A small console on the side of a machine holds one emergency stop and three push buttons, all for 22.3 mm holes and pressed from above. This piece is its outer wall and button panel. The datum is the middle of the console's underside at the machine's skin. A back piece, 610 mm long with the wall around it, closes the underside and has two shoulders outboard of a 310 mm wide middle. They slope from 111 mm high at the skin to 71 mm high at 90 mm out, and their outer corners have a 60 mm radius. The buttons reach 45 mm below their panel; the stop's head is 40 mm across, the others 30 mm. Hands and hips will knock against the console. The back piece is mild steel sheet; 200 a year.

Wall and button panel come from one DC01 blank, 1.2 mm thick, so over the middle 305 mm the edge that people lean on is a fold and not a seam. Beside the panel and round the corners the wall's cut edge meets the shoulders in a seam, where their sheet stands up to 0.5 mm proud. Hands and hips knock there too, so that seam must be welded and ground smooth. The model still has the bare cut edge there, without the weld. The wall is rolled round the 60 mm corners, and its top edge follows the slope of the shoulders.

In the middle the wall's top is folded inward as the button panel, 71 mm high. Under it the 45 mm deep buttons keep almost 25 mm to the console's floor. Two cheeks are folded up from the panel's sides to meet the shoulders, which puts the buttons in a well. Their folds end 76 mm from the skin, as a lower leg would slip into the press brake's die. Cheeks that ended there too would each leave an opening 13 mm long and up to 6 mm high into the console. So a triangle of the same sheet, welded in and ground flush, carries each cheek on to the wall.

The four holes lie in a row 50 mm from the skin. Their spacing is 50 mm between push buttons and 55 mm to the stop, so 20 mm stay free between all heads. Relief cuts part the panel's fold from the wall beside it.

The part in build123d (millimetres):

```python
"""Short pod front."""

from build123d import *

X, Y, Z = Vector(1, 0, 0), Vector(0, 1, 0), Vector(0, 0, 1)
BOTH = (1, -1)
CUT = Mode.SUBTRACT
SKIN_T = 1.5


class Pod:
    """Middle, length, width of the well, stop button, push buttons."""

    def __init__(self, x, length, well, stop, buttons):
        self.x, self.length, self.well, self.stop, self.buttons = x, length, well, stop, buttons


POD_SHOULDER = 150
PODS = {"Long": Pod(2115, 720, 720 - 2 * POD_SHOULDER, 150, [-165 + 43 * i for i in range(7)]), "Short": Pod(4705, 610, 610 - 2 * POD_SHOULDER, -75, [-20, 30, 80])}
POD_T, POD_DEPTH, POD_R, POD_FRONT, POD_BACK = 1.2, 90, 60, 71, 111
BUTTON_HOLE = 22.3
BUTTON_Y = 50


def ends(span):
    return tuple(sorted(span)) if isinstance(span, tuple) else (-span / 2, span / 2)


def middle(span):
    return sum(ends(span)) / 2


def extent(span):
    low, high = ends(span)
    return high - low


def across(axis, at):
    """The sketch plane square to an axis; its coordinates are the other two, in the order x, y, z."""
    return {"x": Plane.YZ.offset(at), "y": Plane.XZ.offset(-at), "z": Plane.XY.offset(at)}[axis]


def pull(sketch, span, axis, mode):
    extrude(sketch.sketch, amount=extent(span), dir={"x": X, "y": Y, "z": Z}[axis], mode=mode)


def block(x, y, z, mode=Mode.ADD):
    with Locations((middle(x), middle(y), middle(z))):
        Box(extent(x), extent(y), extent(z), mode=mode)


def rod(d, span, at=((0, 0),), axis="z", mode=Mode.ADD):
    with BuildSketch(across(axis, ends(span)[0])) as sketch:
        with Locations(*at):
            Circle(d / 2)
    pull(sketch, span, axis, mode)


def bore(d, span, at=((0, 0),), axis="z"):
    rod(d, span, at, axis, CUT)


def prism(corners, span, axis="z", mode=Mode.ADD):
    """An outline of (u, v) or (u, v, radius), extruded."""
    with BuildSketch(across(axis, ends(span)[0])) as sketch:
        with BuildLine():
            Polyline(*[c[:2] for c in corners], close=True)
        make_face()
        for u, v, radius in (c for c in corners if len(c) == 3):
            fillet(sketch.vertices().sort_by_distance((u, v, 0))[0], radius)
    pull(sketch, span, axis, mode)


def flange(at, out, up, width, height, t=SKIN_T, r=None, relieved=False, ears=0):
    """A square bend of inside radius r, or else t, with its leg. at: the middle of the sharp outside corner; the sheet runs out to it and folds up.
    ears: how far the leg reaches past each end of the bend."""
    outer = (r or t) + t
    if relieved:
        half = [(0, width / 2 + t), (-outer - t, width / 2 + t), (-outer - t, width / 2), (-outer, width / 2)]
        with BuildSketch(Plane(at, x_dir=out, z_dir=up)) as relief:
            Polygon(*half, *[(u, -v) for u, v in reversed(half)], align=None)
        extrude(relief.sketch, amount=t, dir=up, mode=CUT)
    square = Plane(at, x_dir=out, z_dir=out.cross(up))
    with BuildSketch(square) as section:
        with BuildLine():
            Polyline((0, outer), (0, height), (-t, height), (-t, outer))
            Line((-outer, t), (-outer, 0))
            for radius in (outer - t, outer):
                CenterArc((-outer, outer), radius, -90, 90)
        make_face()
    extrude(section.sketch, amount=width / 2, both=True)
    if ears:
        with BuildSketch(square) as leg:
            Polygon((0, outer), (0, height), (-t, height), (-t, outer), align=None)
        extrude(leg.sketch, amount=width / 2 + ears, both=True)


def pod_slope(length):
    prism([(0, POD_BACK), (POD_DEPTH, POD_FRONT), (POD_DEPTH, POD_BACK + 10), (0, POD_BACK + 10)], length, "x", CUT)


def pod_front(pod):
    """The wall, with the well and its two cheeks folded from its top edge. That edge slopes toward the front, and is cut square to the sheet."""
    # The last 13 mm of each cheek are too low to fold: a triangle of the same sheet, welded in and ground flush
    half, t, under, cheek = pod.length / 2, POD_T, POD_FRONT - POD_T, (POD_T, POD_DEPTH - POD_T)
    block(pod.well - 4 * t, (t, POD_DEPTH - 2 * t), (under, POD_FRONT))
    for s in BOTH:
        flange((s * pod.well / 2, middle(cheek), under), s * X, Z, extent(cheek), POD_BACK - under, t)
    pod_slope(pod.length)
    with BuildPart(mode=Mode.PRIVATE) as room:
        prism([(-half, 0), (-half, POD_DEPTH, POD_R), (half, POD_DEPTH, POD_R), (half, 0)], (0, POD_BACK))
        pod_slope(pod.length)
    thicken(room.faces().filter_by(lambda face: abs(face.normal_at().Z) < 0.01 and face.center().Y > 1), -t)
    flange((0, POD_DEPTH, POD_FRONT), Z, -Y, pod.well - 4 * t, POD_DEPTH - t, t, relieved=True)
    bore(BUTTON_HOLE, (under, POD_FRONT), [(-x, BUTTON_Y) for x in (pod.stop, *pod.buttons)])


with BuildPart() as piece:
    pod_front(PODS["Short"])

result = piece.part
```
